- Job: the side fin of a life-size swimming robot fish. It is passive, steadies the fish and must look alive.
- Datum: the fin's own plane, x aft, y outward from the flank.
- Hull socket: middle at (20, 2.5), turned 6°; 38.2 mm long, 9.1 deep. Its neck is 5.2 wide, and it widens to 6.6 from 4.85 mm down.
- Below it, a slot 30.2 long and 1.1 wide reaches 10.7 deep.
- Steel spine to be enclosed: 0.61 mm thick, with a 30 mm tang that ends 10.5 mm deep in the socket. Three rays, 4 mm wide tapering to 2, end at (85, 86), (78, 48) and (65, 26).
- Load: about 0.75 N broadside at 0.5 m/s; knocks from hands and transport cases.
- Crews replace it on site without tools.
- Fresh water, 10 to 30 °C.
- 200 a year, for left and right flanks.

The fin has to give way to a hand and still hold its shape in a current. Tinted silicone, pressed round the steel spine in a two-part mould, does both.

The web is 2.6 mm thick and about 166 mm from root to tip. Seven tapered rays stand out on both faces; three of them hide the steel. Both faces are alike, so one mould serves both flanks.

The root is a barbed key 38 mm long and 9 mm deep. Its barb is 6.4 mm wide and has to squeeze through the socket's 5.2 mm neck, which holds the fin without a screw and lets a crew pull it out. The tang stiffens the key, and its bare end stands out by 1.5 mm so that the mould can grip it.

Pairs of 1.5 mm mould pins keep each steel ray central, at 30 mm pitch or less. They leave the small holes in the rays.

CAD program (build123d, mm):

```python
"""Pectoral fin."""

import math
from build123d import *

SIDES = (-1, 1)
FIN_T = 2.6
FIN_ROOT_T = 5
KEY_BARB = 0.7
STEEL_T = 0.61
STEEL_REACH = 0.8
KEYING_D = 4
TANG_BARE = 1.5
PIN_D, PIN_PITCH, PIN_END = 1.5, 30, 3  # pairs of mould pins centre every steel ray at that pitch or less, and leave small holes
PECTORAL_KEY = (20, 2.5, 6, 38, 9)
PECTORAL = [[(0, 2), (15, 23), (33, 49), (52, 74), (74, 94), (97, 108), (121, 116)], [(121, 116), (111, 103), (103, 84), (96, 63), (91, 47)],
            [(91, 47), (79, 33), (68, 17)], [(68, 17), (54, 11), (39, 6)]]
PECTORAL_RAYS = [((5 + 5 * k, 4 + 0.6 * k), tip, 2.2) for k, tip in enumerate([(62, 79), (104, 106), (101, 90), (96, 74), (91, 59), (86, 46), (73, 31)])]
PECTORAL_STEEL, PAIRED_STEEL_W, PECTORAL_TANG_L = {1: 24, 4: 17, 6: 9}, (4, 2), 30  # rays and where they leave the tang


def peg(d, start, way, length):
    return Solid.make_cylinder(d / 2, length, Plane(start, z_dir=way))


def fin_key(length, depth, play=0, out=4):
    """A barbed root along x that enters toward -y; with play, its socket."""
    neck, barb = FIN_ROOT_T / 2 + play, depth * 0.55 - play
    half = [(out, neck), (-barb, neck), (-barb, neck + KEY_BARB), (-barb - 0.6, neck + KEY_BARB), (-depth - play, neck - KEY_BARB)]
    corners = [(-length / 2 - play, y, z) for y, z in half + [(y, -z) for y, z in half[::-1]]]
    return Solid.extrude(Face(Wire.make_polygon(corners)), (length + 2 * play, 0, 0))


def key_place(key):
    return Location((key[0], key[1], 0), (0, 0, key[2]))


def ray(root, tip, root_r, short=3):
    way = (tip - root).normalized()
    return Solid.make_cone(root_r, FIN_T / 2 + 0.25, (tip - root).length - short, Plane(root, x_dir=way.cross(Vector(0, 0, 1)), z_dir=way))


def steel_line(root, tip, end_x=math.inf):
    """Root and tip of the steel in a silicone ray; it ends at end_x at the latest."""
    root, tip = Vector(root), Vector(tip)
    return root, root + (tip - root) * min(STEEL_REACH, (end_x - root.X) / (tip.X - root.X))


def steel_ray(root, tip, start, widths, hand):
    """The four corners of a steel ray that leaves its spine that far along; hand says which side comes first."""
    way = (tip - root).normalized()
    aside, ends = Vector(-way.Y, way.X) * hand / 2, (root + way * start, tip)
    return [ends[k] + aside * widths[k] * s for k, s in ((0, 1), (1, 1), (1, -1), (0, -1))]


def mould_pins(lines, start):
    """The pins that hold each steel ray in the middle of the mould, from that far along it to its tip."""
    pins = []
    for root, tip in lines:
        way, span = (tip - root).normalized(), (tip - root).length - PIN_END - start
        count = math.ceil(span / PIN_PITCH)
        pins += [peg(PIN_D, root + way * (start + span * n / count) - Vector(0, 0, FIN_ROOT_T), (0, 0, 1), 2 * FIN_ROOT_T) for n in range(count + 1)]
    return pins


def steel_comb(corners, keying_holes, screw_holes=()):
    """Spine, rays and tang of a fin in one piece of spring steel, with every corner rounded."""
    corners = [Vector(c) for c in corners]
    corners = [b for a, b, c in zip(corners[-1:] + corners, corners, corners[1:] + corners) if (b - a).get_angle(c - b) > 1]
    with BuildPart() as comb:
        with BuildSketch(Plane.XY.offset(-STEEL_T / 2)) as outline:
            with BuildLine():
                Polyline(*corners, close=True)
            make_face()
            fillet(outline.vertices(), 0.8)
            for d, place in [(KEYING_D, p) for p in keying_holes] + [(3.4, p) for p in screw_holes]:
                with Locations(place):
                    Circle(d / 2, mode=Mode.SUBTRACT)
        extrude(amount=STEEL_T, dir=(0, 0, 1))
    return comb.part


def side_fin(edges, key, rays, steel):
    """The fin's silicone, before the room for the steel is cut; one piece serves both flanks. A key that reached ahead of the web would be cut to a slant there; this one does not."""
    start, root_x = -key[3] / 2, edges[0][0][0] - key[0]
    with BuildPart() as fin:
        with BuildSketch():
            with BuildLine():
                for edge in edges:
                    Spline(*edge)
                Line(edges[-1][-1], edges[0][0])
            make_face()
        extrude(amount=FIN_T / 2, both=True)
        add([ray(Vector(root), Vector(tip), r, 0) for root, tip, r in rays])
        add(key_place(key) * fin_key(*key[3:], out=5.5))
        if start < root_x:
            with BuildSketch(key_place(key)):
                Polygon((start, 0), (root_x + 3, 5.5), (start, 5.5), align=None)
            extrude(amount=FIN_ROOT_T, both=True, mode=Mode.SUBTRACT)
        add(mould_pins([steel_line(*rays[n][:2]) for n in steel], PIN_PITCH / 2), mode=Mode.SUBTRACT)
    return fin.part


def side_spine(key, tang_l, corners, heel):
    """Rays on a tang that stiffens the key; its rear edge rises to heel."""
    depth = key[4] + TANG_BARE
    on_tang = lambda x, y: (key_place(key) * Pos(x, y)).position
    return steel_comb(corners + [on_tang(s * tang_l / 2, y) for s, y in ((1, heel), (1, -depth), (-1, -depth), (-1, -0.5))], [on_tang(s * tang_l / 5, -depth / 2) for s in SIDES])


def pectoral_skin():
    return side_fin(PECTORAL, PECTORAL_KEY, PECTORAL_RAYS, PECTORAL_STEEL)


def make_pectoral_spine():
    rays = [steel_ray(*steel_line(*PECTORAL_RAYS[n][:2]), start, PAIRED_STEEL_W, 1) for n, start in PECTORAL_STEEL.items()]
    return side_spine(PECTORAL_KEY, PECTORAL_TANG_L, [p for r in rays for p in r], 3)


skin_part = pectoral_skin()
steel = make_pectoral_spine()

with BuildPart() as fin:
    add(skin_part)
    add(steel, mode=Mode.SUBTRACT)

result = fin.part
```
